- First gear of a servo's reduction train, on the motor shaft. The motor runs at up to 18,500 rpm and stalls at 13 mN m.
- Shaft: 1.5 mm, with a flat that leaves 1.3 mm. The flat runs from 2.5 to 4.3 mm above the motor's face, where the shaft ends.
- It drives a brass wheel of 47 teeth, module 0.3, 20 degrees, profile shift -0.4. The wheel is 1 mm wide, 2.9 to 3.9 mm above the motor's face, with axes 8.43 mm apart.
- Reduction wanted in this mesh: about 5.2.
- It enters through a 5 mm hole, already on the shaft, and has a fixed roof 4.9 mm above the motor's face.
- Greased, dry surroundings. 100,000 a year.

47 teeth at 5.2:1 ask for 9 teeth. A 9-tooth pinion is undercut at the root, so it gets a shift of +0.4, which matches the wheel's -0.4. The tips come to 3.54 mm, well inside the 5 mm hole.

Load is small: 13 mN m at 1.35 mm radius is 9.6 N. Brass bar is enough, and it turns, broaches and hobs quickly.

The root circle is 2.19 mm and the bore 1.52 mm, so the rim is only 0.33 mm thick. A press fit could split it. The D-shaped hole therefore slides on with 0.02 mm of play for retaining compound, and the flat carries the torque. A small countersink guides it onto the shaft.

It is 1.8 mm long, the full length of the flat. That leaves 0.4 mm beyond the wheel on each side, so end play never narrows the contact.

The model, in CadQuery:

```python
"""Motor pinion. z = 0 is its lower end, 2.5 mm above the motor's face."""

import math
import cadquery as cq

MODULE, PINION, SHIFT = 0.3, 9, 0.4
PRESSURE_ANGLE, PINION_THINNED, ROOT_ROUND = 20, 0.02, 0.3  # the wheels take the rest of the backlash; ROOT_ROUND is in modules
GLUE_PLAY = 0.02
EDGE = 0.15  # lead-in of small turned pieces
MOTOR_SHAFT_D = 1.5
MOTOR_FLAT = 1.3
MOTOR_PINION_L = 1.8


def tip_d(module, teeth, shift):
    return module * (teeth + 2 + 2 * shift)


def root_d(module, teeth, shift):
    return module * (teeth - 2.5 + 2 * shift)


def spur(module, teeth, shift, thinned):
    """Outline of an involute gear with round roots and a tooth on +x."""
    alpha, pitch_r = math.radians(PRESSURE_ANGLE), module * teeth / 2
    base_r, root_r = pitch_r * math.cos(alpha), root_d(module, teeth, shift) / 2
    tip_r = tip_d(module, teeth, shift) / 2
    thickness = module * (math.pi / 2 + 2 * shift * math.tan(alpha)) - thinned

    def polar(r, angle):
        return (r * math.cos(angle), r * math.sin(angle))

    def flank(r, side, turn):
        roll = math.acos(min(base_r / r, 1))
        half = thickness / (2 * pitch_r) + (math.tan(alpha) - alpha) - (math.tan(roll) - roll)
        return polar(r, turn + side * half)

    foot_r, pitch = root_r + ROOT_ROUND * module, 2 * math.pi / teeth
    middle_r = (foot_r + tip_r) / 2
    outline = cq.Workplane("XY").moveTo(*flank(foot_r, -1, 0))
    for k in range(teeth):
        turn = k * pitch
        outline = (
            outline
            .threePointArc(flank(middle_r, -1, turn), flank(tip_r, -1, turn))
            .threePointArc(polar(tip_r, turn), flank(tip_r, 1, turn))
            .threePointArc(flank(middle_r, 1, turn), flank(foot_r, 1, turn))
            .threePointArc(polar(root_r, turn + pitch / 2), flank(foot_r, -1, turn + pitch))
        )
    return outline.close()


def motor_shaft_section(play=0):
    r = (MOTOR_SHAFT_D + play) / 2
    flat = MOTOR_FLAT + (play - MOTOR_SHAFT_D) / 2
    half = math.sqrt(r**2 - flat**2)
    return cq.Workplane("XY").moveTo(flat, half).threePointArc((-r, 0), (flat, -half)).close()


def countersink(across):
    """A 90 degree lead-in, across wide at z = 0, that narrows along z."""
    return cq.Workplane(obj=cq.Solid.makeCone(across / 2, 0, across / 2))


result = (
    spur(MODULE, PINION, SHIFT, PINION_THINNED).extrude(MOTOR_PINION_L)
    .cut(motor_shaft_section(GLUE_PLAY).extrude(MOTOR_PINION_L))
    .cut(countersink(MOTOR_SHAFT_D + 2 * EDGE))
)
```
